130 a year: the inner jaw that clamps two crossing rods in the widest ring of a rover's rolling cage.

Datum: the crossing point, on the mid-plane between the rods. Both rods are 4 mm thick; their centres lie 2.75 mm either side of that plane, and they cross at 24°. Seen from outside the cage, the inner rod is turned 12° anticlockwise from the direction of the cage's axis, and the outer rod 12° clockwise. Your part grips the inner rod. A 1.5 mm shim lies between the rods, and the outer jaw has two pilot holes for 2.2 × 14 mm screws, 9.2 apart on a line square to the outer rod. Their heads, 4.2 mm across, seat on your part 8 mm inside the mid-plane.

A 1.5 mm cord also runs round the ring from clip to clip, inside the cage. It turns 27.7° at each one and pulls the clip inward; at 300 rpm its tension reaches about 85 N. The cord must miss the screwdriver. Some 40 mm is free toward the axis. Sun, sand, shocks.

The clip must set the crossing angle as well as grip, so its holes are turned 24° from square to its own channel. Printed PA12 gives that skew, the channel and an eye for the cord in one tough piece, without a tool.

The channel is 4.2 mm wide and its roof lies on the rod. The jaw stops 0.5 mm short of the shim, so the screws press it on the rod and not on the shim. It is 22 mm long. Along a 10 mm waist it is 14 wide and reaches 8 mm in from the mid-plane, where the 2.4 mm screw holes need the material. Both ends taper.

The eye stands 6 mm to one side, clear of the screw heads. The cord pulls on it with 2 × 85 × sin 13.85° = 41 N. The eye is 5 mm wide and 3 thick round a 2.2 mm hole, so 8.4 mm² carries that at about 5 MPa.

The part in build123d (millimetres):

```python
"""Middle clip."""

from build123d import *

ARC_D = 4
MIDDLE_CROSS = 12
CLIP_W = 14
CLIP_H = 8
CLIP_WAIST = 10
CLIP_TIP = (7, 6)
JAW_L, CLIP_BORE, CLIP_GAP, CLIP_HOLES, SHIM_T = 22, 4.2, 0.5, 9.2, 1.5
LAYER = (ARC_D + SHIM_T) / 2  # each rod's centre lies this far from the mid-plane
GIRTH_X, GIRTH_DROP, GIRTH_EYE = 6, 9.5, 2.2  # the cord's eye stands beside the clip's screws
CLEAR = {2.2: 2.4, 2.5: 2.7, 3: 3.4, 4: 4.5, 8: 8.4}
DOWN = (Align.CENTER, Align.CENTER, Align.MAX)
CUT = Mode.SUBTRACT


def circle_of(diameter, count, start=0):
    return [Rot(Z=start + k * 360 / count) * Pos(diameter / 2, 0) for k in range(count)]


CLIP_SCREWS = circle_of(CLIP_HOLES, 2, 90)
FLIP = Rot(X=180)


def clip_half(length, corner):
    """Tapered toward both ends, with a straight channel underneath, along x, whose roof lies on the rod."""
    foot = SHIM_T / 2 + CLIP_GAP
    with BuildPart() as half:
        for x, (width, top) in ((-length / 2, CLIP_TIP), (-CLIP_WAIST / 2, (CLIP_W, CLIP_H)), (CLIP_WAIST / 2, (CLIP_W, CLIP_H)), (length / 2, CLIP_TIP)):
            with BuildSketch(Plane.YZ.offset(x)) as section:
                with Locations((0, foot)):
                    Rectangle(width, top - foot, align=(Align.CENTER, Align.MIN))
                fillet(section.vertices().group_by(Axis.Y)[-1], corner)
        loft(ruled=True)
        with BuildSketch(Plane.YZ):
            SlotOverall(2 * LAYER + ARC_D, CLIP_BORE, rotation=90)
        extrude(amount=length, both=True, mode=CUT)
    return half.part


cross = MIDDLE_CROSS
eye = True

half = clip_half(JAW_L, 0.3)
with BuildPart() as clip:
    with Locations(Rot(Z=cross) * FLIP):
        add(half)
    with Locations(*[Rot(Z=-cross) * p for p in CLIP_SCREWS]):
        Cylinder(CLEAR[2.2] / 2, CLIP_H, align=DOWN, mode=CUT)
    if eye:  # for the girth cord
        with BuildSketch(Plane.XZ):
            with Locations((GIRTH_X, -GIRTH_DROP)):
                Rectangle(5, GIRTH_DROP - CLIP_TIP[1], align=(Align.CENTER, Align.MIN))
                Circle(2.5)
                Circle(GIRTH_EYE / 2, mode=CUT)
        extrude(amount=1.5, both=True)

result = clip.part
```
